In the track tensioner of an underwater crawler, one piece joins a central screw to the two arms that hold the idler wheel. From the screw's axis, the screw ends in a 44 mm collar of stainless steel 304 on the rear face; on the front face the arms, 10 mm thick, have their inner faces 40 mm to each side and reach from 27 mm below to 37 mm above. The idler's axle lies 141 mm ahead of the front face. The track pushes it back with up to 5.4 kN, a step lifts it with 1,450 N, and a skid turn pushes it sideways with 1 kN. With the tensioner run fully in, a 104 mm roller turns with its centre 40 mm behind the rear face and 79.5 mm below the axis. It lives in silty water, and 240 a year are wanted.

Both neighbours meet this piece square to its faces, so I make it a plain rectangle of 10 mm S235, laser-cut and welded to them.

It is 116 mm wide, which leaves 8 mm outside each arm for a fillet weld. Its height matches the arms, 27 mm down and 37 mm up. At the lower edge that leaves 14 mm to the roller with the tensioner run in.

The track's push bends the plate between collar and arm: 2,700 N × 23 mm on a section 64 × 10 mm is 58 MPa. The step twists it. Each side carries 725 N × 146 mm = 106 N·m, which gives about 55 MPa of shear. A skid turn adds 500 N × 146 mm of bending a side, 68 MPa. All at once they combine to about 160 MPa, against a yield of 235 MPa.

There is no hole for the screw. The collar is welded on the flat face, so the plate keeps its full section where the bending is greatest. That weld joins stainless to mild steel, so it is laid with 309L wire; plain mild-steel wire would leave a brittle seam that can crack. The plate is painted after welding, as bare S235 would rust in the water, fastest beside the stainless collar.

The model, in CadQuery:

```python
"""Fork back."""

import cadquery as cq

PLATE_T = 10
FORK_WIDE = 58
FORK_UP = 37
FORK_DOWN = 27

result = (
    cq.Workplane("XY")
    .center(0, (FORK_UP - FORK_DOWN) / 2)
    .rect(2 * FORK_WIDE, FORK_UP + FORK_DOWN)
    .extrude(PLATE_T)
    .edges("|Z")
    .fillet(3)
)
```
